A robot's side panels hang from a deck like a curtain, and a shoved trolley can push their lower edge in. Each panel gets two stiffeners. Datum: the inner corner between panel and deck.

- The panel, 2 mm steel, reaches 194 mm down; the deck, 3 mm steel, lies above. A weld runs along the corner.
- Push: 200 N inward, near the panel's lower edge.
- The body is lowered over a chassis whose side stands 138 mm inboard of the panel.
- Across the panel there is little room: a wheel opening on one side and a battery doorway on the other leave 37 mm.
- 400 a year, coated with the body.

With only 37 mm between doorway and wheel opening, a flat plate on edge is the natural stiffener; a folded bracket would crowd both. It is 3 mm S235, laser cut and welded to panel and deck.

It reaches 184 mm down the panel, stopping 10 mm above the lower edge, and 96 mm along the deck, which leaves 42 mm to the chassis as the body comes down. The moment grows toward the deck, so the plate is a triangle, widest there. At the top 200 N × 184 mm = 37 N m bends a depth of 88 mm, and gives 3 × 88² / 6 = 3,870 mm³ and under 10 MPa.

Both thin ends are cut off square at 12 mm, because a sharp tip would burn away in welding. The inner corner is cut back by 8 mm to clear the weld between panel and deck.

The part in FreeCAD (millimetres):

```python
"""Skirt gusset. Lies flat; its x is the distance from the middle and its y the height above the floor"""

import FreeCAD as App
import Part
from FreeCAD import Vector

WIDTH = 720
LOW_DECK_Z = 232
BAND_T = 2
LOW_DECK_T = 3
GUSSET_Y = 262
GUSSET_Z = 45
GUSSET_TIP = 12

wall, top = WIDTH / 2 - BAND_T, LOW_DECK_Z - LOW_DECK_T
outline = Part.makePolygon([
    Vector(wall - GUSSET_TIP, GUSSET_Z, 0),
    Vector(wall, GUSSET_Z, 0),
    Vector(wall, top - 8, 0),  # clears the weld
    Vector(wall - 8, top, 0),
    Vector(GUSSET_Y, top, 0),
    Vector(GUSSET_Y, top - GUSSET_TIP, 0),
    Vector(wall - GUSSET_TIP, GUSSET_Z, 0),
])
gusset = Part.Face(outline).extrude(Vector(0, 0, LOW_DECK_T))

result = gusset
Part.show(result)
```
